Inside a prosthetic hand, a gear wheel drives the finger shaft through a tolerance ring that slips in overload. This hub sits inside the ring. It also ends the hand's opening.

Requirements, with z = 0 on the side facing the motor bracket:

- Shaft: 5.47 mm, with a flat 2.185 mm from the axis.
- Wheel: bore 20 mm, from z = 0 to 4.5. The hub must keep it centred while it slips.
- Tolerance ring: 20 × 18.5 × 3 mm, at mid-width, slipping at 1.9 N m.
- Stop pin: 2.5 mm m6, pressed in, standing out toward the bracket. It sits at radius 7, 29.5° anticlockwise from the flat's normal, seen from the side away from the bracket.
- The pin takes about 290 N at the stop.
- As light as is sensible; it is worn on an arm.
- 200 a year.

The small flat decides the material. At 1.9 N m the pressure at its edge comes to about 470 MPa, which 6061 aluminium would not stand, so the hub is turned from 42CrMo4 and blackened.

It is as wide as the wheel, 4.5 mm. A groove 3.1 mm wide with an 18.5 mm floor holds the tolerance ring. The lands on both sides are 19.96 mm across, so the wheel stays centred within 0.04 mm of play when it slips, and the ring only has to grip.

The D-shaped bore is 5.5 mm with its flat at 2.2 mm, a close sliding fit that retaining compound can fill. The pin's hole is reamed 0.02 mm under size.

Five 4 mm holes at radius 6 lighten the disc. They leave 1.25 mm of metal both to the bore and to the groove.

The model, in CadQuery:

```python
"""Clutch hub. The hand wheel slips on it, so the fingers can be pulled open without power; it keeps its place to the fingers, and carries the stop pin."""

import math
import cadquery as cq

GRIP_OPENING = 49
FINE_MODULE = 0.5
PINION_TEETH = 14
HAND_CLUTCH = (20, 18.5, 3)
CLUTCH_PLAY = 0.04
PRESS = 0.02
COUNTER_AT = (34, 6)
HAND_WHEEL_TEETH = 52
HAND_WHEEL_W = 4.5
HAND_WHEEL_BORE = 5.5
HAND_WHEEL_FLAT = 2.2
SECTOR_TEETH, COUNTER_TEETH = 60, 10
FINGER_ANGLE = 42
HAND_MOTOR_AT = (COUNTER_AT[0] - FINE_MODULE * (HAND_WHEEL_TEETH + PINION_TEETH) / 2, COUNTER_AT[1])
BRACKET_R = 11.6
STOP_PIN = (2.5, 6)
STOP_PIN_R = 7
CLUTCH_HOLE_D, CLUTCH_HOLE_R = 4, 6


def polar(r, angle, about=(0, 0)):
    return (about[0] + r * math.cos(math.radians(angle)), about[1] + r * math.sin(math.radians(angle)))


HAND_CENTRES = COUNTER_AT[0] - HAND_MOTOR_AT[0]
STOP_PIN_OPEN = 180 + math.degrees(math.acos((STOP_PIN_R**2 + HAND_CENTRES**2 - (BRACKET_R + STOP_PIN[0] / 2) ** 2) / (2 * STOP_PIN_R * HAND_CENTRES)))
STOP_PIN_CLOSED = STOP_PIN_OPEN + GRIP_OPENING * SECTOR_TEETH / COUNTER_TEETH


def half_section(*corners):
    """The section of a turned piece, from (diameter, z)."""
    return cq.Workplane("XZ").polyline([(d / 2, z) for d, z in corners]).close()


def meshing(angle, teeth, toward, other_teeth):
    """The angle of a gear that meshes with one that stands at the given angle; toward: from that one to this."""
    return toward + 180 + 180 / other_teeth - (angle - toward) * teeth / other_teeth


def d_section(d, flat):
    """A round with one flat, on -x."""
    y = math.sqrt(d * d / 4 - flat * flat)
    return cq.Workplane("XY").moveTo(-flat, -y).threePointArc((d / 2, 0), (-flat, y)).close()


def clutch_seat(clutch, middle):
    """The corners of a tolerance ring's groove, from below; the lands beside it centre the wheel."""
    land, floor, half = clutch[0] - CLUTCH_PLAY, clutch[1], clutch[2] / 2 + 0.05
    return [(land, middle - half), (floor, middle - half), (floor, middle + half), (land, middle + half)]


def clutch_hub_places():
    """The stop pin's place, then those of the five lightening holes."""
    return [polar(CLUTCH_HOLE_R if k else STOP_PIN_R, STOP_PIN_CLOSED - COUNTER_TURN + 60 * k) for k in range(6)]


def clutch_hub_blank():
    land = HAND_CLUTCH[0] - CLUTCH_PLAY
    return half_section((0, 0), (land, 0), *clutch_seat(HAND_CLUTCH, HAND_WHEEL_W / 2), (land, HAND_WHEEL_W), (0, HAND_WHEEL_W))


COUNTER_TURN = meshing(0, SECTOR_TEETH, FINGER_ANGLE + 180, COUNTER_TEETH)

pin, *holes = clutch_hub_places()
result = (
    clutch_hub_blank()
    .revolve(360, (0, 0, 0), (0, 1, 0))
    .cut(d_section(HAND_WHEEL_BORE, HAND_WHEEL_FLAT).extrude(5, both=True))
    .cut(cq.Workplane("XY").pushPoints([pin]).circle((STOP_PIN[0] - PRESS) / 2).extrude(5, both=True))
    .cut(cq.Workplane("XY").pushPoints(holes).circle(CLUTCH_HOLE_D / 2).extrude(5, both=True))
)
```
